Design the box that collects the dust in a robot vacuum. The owner lifts it out upward, should see how full it is, and rinses it. It must hold 0.35 litres besides its filters.

Datum: the floor under the robot's centre, x forward, z up. The well spans x −52.9 to 31.2 and y ±85.5, with supports at z 16.5. A separate lid seats at z 68.5. Its two clips, 14 wide, reach down outside the left and right ends at x −11 and catch 9 mm below the rim with 0.8 mm barbs.

Dirt enters through a 45° face rising forward through x 20, z 34.5. The opening there is 12.7 long in x and 70 wide, with a 4 mm foam seal to be squeezed to 3. A separate rubber flap, 76 × 26 × 1 mm, covers the opening from inside the bin and keeps the dust in when the air stops; it hangs from a strip that is welded to the bin above the opening. Air leaves to the rear, through a filter stack 96 wide, 50 high and 16 thick, plus its 3 mm seal.

A reed switch under the floor at x −9, y −80 must sense a 6 × 1.5 mm magnet. Suction is 900 Pa. Yearly: 200,000.

Clear ABS shows the filling level, takes rinsing and polishes well in the mould. The box fills the well: 82 × 164 × 52 mm with 2 mm walls, narrowing by 0.6° toward the floor so that it leaves both mould and well easily.

The lower front is cut off at 45°, 3 mm from the incoming face, so lowering the bin squeezes the seal. Inside there are 78 × 160 × 50 mm = 624 ml. The slope takes 77 and the filters 100, which leaves well over the 350 asked for.

Two ribs with inward returns hold the filter stack against the rear wall. The outlet in that wall is 84 × 37 mm, smaller than the filter all round, so the seal has a face to press on. It needs the mould's only side core.

Three short ribs at each end give the lid's clips an edge to catch. A boss in the floor takes the magnet from below. The box's own inside corners are rounded, so dust doesn't lodge there. The feet of the filter ribs and of the magnet's boss are still sharp; before the mould is cut they need a 0.6 mm radius too, except where they face the filters.

CAD program (build123d, mm):

```python
"""Dust bin."""

import math
from build123d import *

SIDES = (1, -1)  # left, right
WALL = 2.5
THIN = 2
RIB = 1.5
DRAFT = 0.6
COVE = 1
RIB_COVE = 0.6
MAGNET_D = 6
MAGNET_H = 1.5


def both(*points):
    return [(x, side * y) for x, y in points for side in SIDES]


THROAT = (20, 34.5)
THROAT_W = 70
BIN_REED = (-9, -80)
BIN_X, BIN_Y, BIN_Z, BIN_TOP, SEAL_GAP, HANDLE_X = (-52, 30), 82, 16.5, 68.5, 3, -11
FILTER_W = 96
FILTER_X = -47.7
FILTER_STACK = 16


def rect(x0, x1, y0, y1, r=0):
    with BuildSketch() as outline, Locations(((x0 + x1) / 2, (y0 + y1) / 2)):
        RectangleRounded(abs(x1 - x0), abs(y1 - y0), r) if r else Rectangle(abs(x1 - x0), abs(y1 - y0))
    return outline.sketch


def box(length, width, *places, r=0):
    return merged([rect(x - length / 2, x + length / 2, y - width / 2, y + width / 2, r) for x, y in places or [(0, 0)]])


def disc(d, *places):
    with BuildSketch() as outline, Locations(*places or [(0, 0)]):
        Circle(d / 2)
    return outline.sketch


def poly(*points):
    """A closed outline; an entry of four numbers is an arc through the first point to the second."""
    edges, here = [], points[-1][-2:]
    for point in points:
        edges.append(Edge.make_line(here, point) if len(point) == 2 else Edge.make_three_point_arc(here, point[:2], point[2:]))
        here = point[-2:]
    face = Face(Wire(edges))
    return Sketch([face if face.normal_at().Z > 0 else -face])


def merged(outlines):
    with BuildSketch() as outline:
        add([face for each in outlines for face in each.faces()])
    return outline.sketch


def paired(outline):
    return merged([outline, Rot(180, 0, 0) * outline])


def rib(points, t=WALL):
    """A wall of thickness t along straight lines that meet at right angles."""
    return merged([rect(min(a[0], b[0]) - t / 2, max(a[0], b[0]) + t / 2, min(a[1], b[1]) - t / 2, max(a[1], b[1]) + t / 2) for a, b in zip(points, points[1:])])


def prism(outline, z0, z1, draft=DRAFT, on=Plane.XY):
    """The outline at z0, drawn to z1 and narrowing by the draft (widening, if that is negative)."""
    base = on.offset(z0)
    way, solids = base.z_dir * (z1 - z0), []
    for face in outline.faces():
        solid = Solid.extrude(base * face, way)
        walls = [wall for wall in solid.faces() if abs(wall.normal_at().dot(base.z_dir)) < 0.5]
        solids.append(solid.draft(walls, Plane(base.origin, z_dir=way), draft) if draft else solid)
    return Part(solids)


def across(profile, y0, y1):
    """A profile in X and Z, drawn along Y."""
    return prism(profile, -y0, -y1, 0, Plane.XZ)


def along(profile, x0, x1, draft=0):
    """A profile in Y and Z, drawn along X."""
    return prism(profile, x0, x1, draft, Plane.YZ)


def pad(outline, z0, z1, draft=DRAFT, on=Plane.XY):
    add(prism(outline, z0, z1, draft, on))


def pocket(outline, z0, z1, draft=DRAFT, on=Plane.XY):
    cut(prism(outline, z0, z1, draft, on))


def cut(*solids):
    add(list(solids), mode=Mode.SUBTRACT)


def corners(solid, inside, where):
    """The edges at which two faces meet in a sharp inside corner, or in a sharp outside one."""
    first, sharp = {}, []
    for face in solid.faces():
        for edge in filter(where, face.edges()):
            normal = face.normal_at(edge @ 0.5)
            other = first.setdefault(edge, normal)
            if other.get_angle(normal) > 30 and (other.cross(normal).dot(edge % 0.5) > 0) == inside:
                sharp.append(edge)
    return sharp


def eased(solid, r, where=lambda edge: True):
    """The solid with its outside corners rounded; cut from a piece, it leaves round inside ones."""
    solid = solid.solid()
    return solid.fillet(r, corners(solid, False, where))


def level(*heights):
    """Picks the edges that lie at one of those heights."""
    return lambda edge: any(all(abs((edge @ t).Z - z) < 0.01 for t in (0, 0.5, 1)) for z in heights)


def off_level(*heights):
    return lambda edge: not level(*heights)(edge)


def holes(d, places, z0, z1):
    pocket(disc(d, *places), z0, z1, 0)


def under_slope(offset):
    """What lies under the 45 degree slope that carries the throat, moved out by the offset."""
    rise = THROAT[1] - THROAT[0] + offset * math.sqrt(2)
    return across(poly((-30, rise - 30), (80, rise + 80), (110, rise + 80), (110, rise - 30)), -120, 120)


CLIP_ARM = 9
INLET_SHIFT = (SEAL_GAP + 1) / math.sqrt(2)
OUTLET = box(FILTER_W - 12, 37, (0, 43.5), r=3)
BIN_MAGNET = (BIN_REED[0] - 4, BIN_REED[1] + 4)


def bin_plan(inset=0):
    return rect(BIN_X[0] + inset, BIN_X[1] - inset, -BIN_Y + inset, BIN_Y - inset, 5 - inset)


def bin_outlet():
    return along(OUTLET, BIN_X[0] + 2.6, BIN_X[0] - 30, -DRAFT)


edge, front = FILTER_W / 2 + 1.4, FILTER_X + FILTER_STACK + 1.15
with BuildPart() as dust_bin:
    add(eased(prism(bin_plan(), BIN_TOP, BIN_Z) - under_slope(SEAL_GAP), COVE + 1, off_level(BIN_TOP)))
    cut(eased(prism(bin_plan(THIN), BIN_TOP, BIN_Z + THIN) - under_slope(SEAL_GAP + THIN), COVE, off_level(BIN_TOP)))
    pad(paired(rib([(BIN_X[0] + 2, edge), (front, edge), (front, edge - 4)], 1.2)), BIN_TOP - 1, BIN_Z + 1, -DRAFT)  # filter guides
    fillet(corners(dust_bin.part, True, lambda edge: edge.center().X < FILTER_X), RIB_COVE)
    pad(box(RIB, 2, *both(*[(HANDLE_X + x, BIN_Y + 0.15) for x in (-5, 0, 5)])), BIN_TOP, BIN_TOP - CLIP_ARM)  # the lid's clips catch under these ribs
    pad(disc(MAGNET_D + 3.4, BIN_MAGNET), BIN_Z + 1, BIN_Z + MAGNET_H + THIN, 2)
    holes(MAGNET_D + 0.2, [BIN_MAGNET], BIN_Z, BIN_Z + MAGNET_H + 0.1)
    pocket(box(12.7, THROAT_W, (THROAT[0] - INLET_SHIFT, 0), r=3), 20, 55, 0)
    cut(bin_outlet())

result = dust_bin.part
```
